This is the base of a lamp tower that stands on a robot's flat lid. Four upright boards, 15 mm thick and 142 mm wide, stand on it in a square, each centred 142.5 mm from the axis, with open corners between them. In each corner sits a motion sensor, 110 mm out on the diagonal, with screws 19 mm to either side. M6 bolts go down into the lid at 100 mm by 100 mm from the axis. Cables rise through the lid in the middle, where a cable plate's fastenings reach 61 mm out. A push at the tower's top brings 42 N m, or up to 150 N on a bolt. Ten a year.

The tower's pull runs from the boards to the lid's bolts a short way round the ring, so 12 mm plywood is enough, and a joiner's router cuts it in two setups. The disc is 340 mm across, which leaves 20 mm of wood outside the boards' middles and 4 mm at their corners. Its 170 mm bore clears the cable plate's fastenings by 24 mm and still leaves the sensors on solid wood.

Each board is located by two 6 mm dowels, 50 mm apart, and held by two 3 mm screws from below, 100 mm apart. These are countersunk, so the ring lies flat on the lid. The dowel holes are 9 mm deep and leave 3 mm of wood. The bolts fall in the open corners, where a spanner reaches them. Sensor pilots are blind, 8 mm deep. The countersunk side is cut first.

The model, in CadQuery:

```python
"""Foot ring."""

import math
import cadquery as cq

SIDES = (-1, 1)  # left, right
QUARTERS = (0, 90, 180, 270)


def corners(x, y):
    return [(sx * x, sy * y) for sx in SIDES for sy in SIDES]


def polar(r, angle):
    return (r * math.cos(math.radians(angle)), r * math.sin(math.radians(angle)))


def spun(spots, angle):
    return [polar(math.hypot(x, y), math.degrees(math.atan2(y, x)) + angle) for x, y in spots]


CLEAR = {3: 3.4, 3.5: 4, 4: 4.5, 5: 5.5, 6: 6.6, 8: 9, 10: 10.5}
PILOT = {2.9: 2, 3: 2, 3.5: 2.5, 4: 2.8}
SMALL_PILOT_DEPTH = 8
LEAD_IN = 0.5
DISC_D = 340
DISC_T = 12
COLLAR_T = 15
COLLAR_FACE = 150
COLLAR_R = COLLAR_FACE - COLLAR_T / 2
COLLAR_SCREW_X = 50
DOWEL_HOLE_D = 6.1
DOWEL_X = 25
DOWEL_OUT = 8.5
COLLAR_SCREWS, DOWELS = ([spot for a in QUARTERS for spot in spun([(s * x, -COLLAR_R) for s in SIDES], a)] for x in (COLLAR_SCREW_X, DOWEL_X))
PIR_R = 110
PIR_FEET = [(0, s * 19) for s in SIDES]
PIR_ANGLES = [a + 135 for a in QUARTERS]
PIR_SCREWS = [spot for a in PIR_ANGLES for spot in spun([(PIR_R + x, y) for x, y in PIR_FEET], a)]
FOOT_BORE, TOWER_BOLT = 170, 100
TOWER_BOLTS = corners(TOWER_BOLT, TOWER_BOLT)


foot = (
    cq.Workplane("XY")
    .circle(DISC_D / 2)
    .circle(FOOT_BORE / 2)
    .extrude(DISC_T)
    .faces(">Z")
    .workplane()
    .pushPoints(DOWELS)
    .hole(DOWEL_HOLE_D, DOWEL_OUT + LEAD_IN)
    .faces(">Z")
    .workplane()
    .pushPoints(PIR_SCREWS)
    .hole(PILOT[2.9], SMALL_PILOT_DEPTH)
    .faces("<Z")
    .workplane()
    .pushPoints(COLLAR_SCREWS)
    .cskHole(CLEAR[3], 2 * 3, 90)
    .faces(">Z")
    .workplane()
    .pushPoints(TOWER_BOLTS)
    .hole(CLEAR[6])
)

result = foot
```
